This scroll orbits at 2 mm radius and 3,200 rpm inside a fixed one, without oil. Datum: its plate's rear face and the crank pin's axis.
- Fixed channel, 10 to 32 mm ahead: 7.085 mm wide along 15 tangent quarter circles, radii 5 to 40 mm in 2.5 mm steps, centres round a 2.5 mm square; seen from ahead, it runs anticlockwise from 180°. A 6 mm exhaust port lies at its start.
- Gaps: flanks 0.06 mm, tips 0.125 mm; a 1.5 mm seal on 1.5 mm foam closes each tip.
- Crank pin: two 35 x 11 bearings, 1 mm ahead to 21 mm behind, then an M36 x 1.5 ring, 5.5 mm long; its nut reaches 6 mm ahead.
- Three 11 x 5 idler bearings, flush, on radius 31.5 at 90°, 210°, 330°.
- Bellows flange, 103 mm: six M3 on radius 36 from 0°.
- A fixed 48 mm bore surrounds the bearings.
- 660 N forward; 1.5 bar between pockets.
- 5,000 a year.

The wall must fill the channel except for the orbit and two gaps: 7.085 - 4 - 2 × 0.085 = 2.915 mm. Hard anodising then brings the flank gap from 0.085 to 0.06 mm and gives the opposite seal a hard floor.

A forged 6061-T6 blank is dense enough for vacuum. With 1.5 bar across the 22 mm high wall, its root sees (0.15 × 22² / 2) / (2.915² / 6) = 26 MPa, far below yield.

The 1.6 mm wide tip groove starts a quarter turn out, so that the seal cannot catch in the exhaust port.

All holes from behind are blind, which keeps bearing grease out of the gas; 3.35 mm remains over the crank pin. The 42 mm hub leaves 3 mm outside the M36 thread and still clears the 48 mm bore by 1 mm as it orbits. The bearing bore is 34.96 mm, a shrink fit that holds when warm. An ordinary M36 x 1.5 core of 34.4 mm would not let the 35 mm bearings in, so the thread's core is bored to 35.05 mm; the model shows the thread plain, at its major diameter of 36 mm. Its flanks still overlap the ring's by (36 - 35.05) / 2 = 0.475 mm, and over three turns the 660 N loads them with only 660 / (3 × π × 35.5 × 0.475) = 4 MPa.

The part in FreeCAD (millimetres):

```python
"""Orbiting scroll, about the crank pin's axis; Z points ahead, and its zero lies 10 mm ahead of the plate's rear face."""

import math
import FreeCAD as App
import Part
from FreeCAD import Vector

ORIGIN = [Vector(0, 0, 0)]
PITCH = {3: 0.5, 4: 0.7, 5: 0.8, 6: 1, 8: 1.25}


def polar(radius, angle):
    return Vector(radius * math.cos(math.radians(angle)), radius * math.sin(math.radians(angle)), 0)


def circle_of(radius, count, start):
    return [polar(radius, start + 360 * k / count) for k in range(count)]


THROW, SPIRAL_PITCH, FIRST_R, QUARTERS, WRAP_H = 2, 10, 5, 15, 22
FLANK_GAP, TIP_GAP = 0.085, 0.15  # as milled: the hard coats take 0.025 of each; a shim on the crankshaft sets the tip gap
WRAP, WRAP_T = (0, QUARTERS), SPIRAL_PITCH / 2 - THROW - FLANK_GAP
ORBIT_TURN = 180
ORBIT_GROOVE = (1, QUARTERS)
SEAL_W = 1.6
SEAL_T = 1.5
FOAM_T = 1.5
FOAM_SQUEEZE = 0.4
GROOVE_DEEP = SEAL_T + FOAM_T - FOAM_SQUEEZE - TIP_GAP
PLATE_D, PLATE_Z, HUB_D, PIN_ROOM_Z = 102, -10, 42, -3.5
BEARING, IDLER_BEARING = (15, 35, 11), (5, 11, 5)  # bore, outside, width: 7202 B and 685
BEARING_SEAT = BEARING[1] - 0.04
BEARING_W = BEARING[2]
LIP_D = 30
NUT_H = 5
LOCK_THREAD = 36  # drawn plain at its major diameter; its core is bored to 35.05, so that the bearings pass
LOCK_PITCH = 1.5
LOCK_H = 5.5
LOCK_TAP = LOCK_H + 1.5 * LOCK_PITCH  # the thread runs out past the ring, which so tightens on the bearing
PIN_END_Z = -4
ORBIT_FRONT = PIN_END_Z - NUT_H
ORBIT_Z = ORBIT_FRONT - 2 * BEARING_W
HUB_Z = ORBIT_Z - LOCK_H
IDLERS, IDLER_SEAT, IDLER_RELIEF = circle_of(31.5, 3, 90), (IDLER_BEARING[1] - 0.01, IDLER_BEARING[2]), (9, 5.5)
SCREW_R = 36
FLANGE_SCREWS = circle_of(SCREW_R, 6, 0)
M3_TAP = (3, 6)


def rounds(places, d, start, end):
    """Cylinders between two levels."""
    base = Vector(0, 0, min(start, end))
    return [Part.makeCylinder(d / 2, abs(end - start), place + base) for place in places]


def tapped(places, tap, mouth, way):
    """Blind tapped holes from the level mouth, drilled two pitches deeper than their thread."""
    d, depth = tap
    return (rounds(places, d, mouth - way, mouth + way * depth)
            + rounds(places, d - PITCH[d], mouth, mouth + way * (depth + 2 * PITCH[d])))


def bearing_seat(mouth, floor):
    """A seat for a pair of bearings, with the lock ring's thread at its mouth."""
    way = math.copysign(1, floor - mouth)
    return rounds(ORIGIN, BEARING_SEAT, mouth, floor) + rounds(ORIGIN, LOCK_THREAD, mouth, mouth + way * LOCK_TAP)


def spiral_arcs(span, turn):
    """The involute of a square, as tangent quarter circles: centre, radius, start angle, sweep."""
    step, (first, last) = SPIRAL_PITCH / 4, span
    return [(polar(step / math.sqrt(2), turn + 135 + 90 * k), FIRST_R + step * k, turn + 90 * k, 90 * min(1, last - k))
            for k in range(first, math.ceil(last))]


def arc(centre, radius, start, sweep):
    return Part.Arc(*[centre + polar(radius, start + sweep * t) for t in (0, 0.5, 1)]).toShape()


def spiral_band(span, turn, width, z):
    """A band of even width with round ends along the spiral, at the level z."""
    arcs = spiral_arcs(span, turn)
    outer = [arc(centre, radius + width / 2, start, sweep) for centre, radius, start, sweep in arcs]
    inner = [arc(centre, radius - width / 2, start, sweep) for centre, radius, start, sweep in arcs]
    centre, radius, start, _ = arcs[0]
    first_end = arc(centre + polar(radius, start), width / 2, start, -180)
    centre, radius, start, sweep = arcs[-1]
    last_end = arc(centre + polar(radius, start + sweep), width / 2, start + sweep, 180)
    band = Part.Face(Part.Wire(outer + [last_end] + inner[::-1] + [first_end]))
    return band.translated(Vector(0, 0, z))


tip = WRAP_H - TIP_GAP
plate = rounds(ORIGIN, PLATE_D, PLATE_Z, -TIP_GAP)[0]
hub = rounds(ORIGIN, HUB_D, HUB_Z, PLATE_Z)[0]
wrap = spiral_band(WRAP, ORBIT_TURN, WRAP_T, -TIP_GAP).extrude(Vector(0, 0, WRAP_H))
scroll = plate.multiFuse([hub, wrap]).removeSplitter()

groove = spiral_band(ORBIT_GROOVE, ORBIT_TURN, SEAL_W, tip).extrude(Vector(0, 0, -GROOVE_DEEP))
cuts = [groove]
cuts += bearing_seat(HUB_Z, ORBIT_FRONT)
cuts += rounds(ORIGIN, LIP_D, ORBIT_FRONT, PIN_ROOM_Z)
for d, depth in (IDLER_SEAT, IDLER_RELIEF):
    cuts += rounds(IDLERS, d, PLATE_Z, PLATE_Z + depth)
cuts += tapped(FLANGE_SCREWS, M3_TAP, PLATE_Z, 1)

result = scroll.cut(cuts).removeSplitter()
Part.show(result)
```
